The exhaust of a dry vacuum pump leaves through this fitting, which also houses the non-return valve. Measure from the seat on the pump housing, outwards.

- Housing: M18 × 1.5 thread, 15 mm deep, with a 12 mm gas passage behind it. A 2 mm O-ring lies in a recess of 19.1 mm diameter, 3 mm deep, at the thread's mouth; the flat seat round it is 30 mm across.
- Exhaust line: KF25 to ISO 2861, face at 39 mm; 40 mm outside, recess 26.2 × 2.5 mm, rim 3 mm, 15° back.
- Valve: a rubber-faced poppet, 15 mm across, seats at 18 mm and lifts 3 mm.
- Its guide, 17 mm nominal and 3 mm thick, starts at 31 mm; a DIN 472 circlip, 17 × 1, holds it.
- Free gas area: 110 mm² or more throughout.
- Warm, damp gas; tightened with a spanner.

Everything here is round about one axis except the spanner flats, so I turn it from 303 bar in two set-ups, mill a 24 mm hexagon and passivate it. 303 cuts freely and needs no coating in damp gas.

A 12 mm bore gives 113 mm². It ends at 18 mm in a flat shoulder, and the poppet's facing covers a 1.5 mm wide ring of it. At 3 mm lift the gap round the seat is π × 12 × 3 = 113 mm² as well.

Round the poppet the bore opens to 19.5 mm, which leaves about 120 mm² for the gas. The neck is 23.5 mm outside, so the wall there is 2 mm, as thin as at the thread's relief.

At 31 mm a 17 mm bore takes the guide, with the circlip groove directly beyond it. The thread ends in a relief next to the seat, where the O-ring lies.

The model, in OpenSCAD:

```openscad
// Outlet fitting.

$fn = 96;
eps = 0.01;

OUTLET_SEAT = 124;
OUTLET_FACE = 163;
KF25 = [40, 26.2, 23.5];
KF_RIM = 3;
KF_RECESS = 2.5;
KF_ANGLE = 15;
OUTLET_STUD = 12;
OUTLET_HEX = [24, 7];
VALVE_SEAT = 18;
GUIDE_Z = 31;
GUIDE_D = 17;
GUIDE_T = 3;
VALVE_ROOM_D = 19.5;
VALVE_ROOM = [18.5, 29];
// DIN 472, 17 x 1
CLIP_Z = GUIDE_Z + GUIDE_T;
CLIP_GROOVE_D = 17.8;
CLIP_GROOVE_W = 1.2;
OUTLET_BORES = [[12, -OUTLET_STUD - eps], [16, VALVE_SEAT], [GUIDE_D, GUIDE_Z]];
OUTLET_TAP_D = 18;
OUTLET_TAP_PITCH = 1.5;

function lean(height, angle) = height * tan(angle);

// An ISO 2861 flange, from its tube over the rim to the floor of its recess.
function kf_profile(size, face, bore) =
    let (outside = size[0] / 2, recess = size[1] / 2, tube = size[2] / 2)
    [[tube, face - KF_RIM - lean(outside - tube, KF_ANGLE)], [outside, face - KF_RIM], [outside, face],
     [recess, face], [recess, face - KF_RECESS], [bore / 2, face - KF_RECESS]];

// A thread below z = 0, from its chamfered tip to the relief in which its O-ring lies.
function stud(d, pitch, length) =
    let (r = d / 2, root = d / 2 - 2 * pitch / 3)
    [[root, -length], [r, r - root - length], [r, -2 * pitch], [root, -2 * pitch], [root, 0]];

module turned(profile) {
    rotate_extrude()
        polygon(profile);
}

module hexagon(flats) {
    circle(r = flats / sqrt(3), $fn = 6);
}

module bore(d, z0, z1) {
    translate([0, 0, z0])
        cylinder(d = d, h = z1 - z0);
}

difference() {
    union() {
        turned(concat(
            [[0, -OUTLET_STUD]],
            stud(OUTLET_TAP_D, OUTLET_TAP_PITCH, OUTLET_STUD),
            [[KF25[2] / 2, 0]],
            kf_profile(KF25, OUTLET_FACE - OUTLET_SEAT, 0)
        ));
        linear_extrude(OUTLET_HEX[1])
            hexagon(OUTLET_HEX[0]);
    }
    for (b = OUTLET_BORES)
        bore(b[0], b[1], OUTLET_FACE - OUTLET_SEAT);
    bore(VALVE_ROOM_D, VALVE_ROOM[0], VALVE_ROOM[1]);
    bore(CLIP_GROOVE_D, CLIP_Z, CLIP_Z + CLIP_GROOVE_W);
}
```
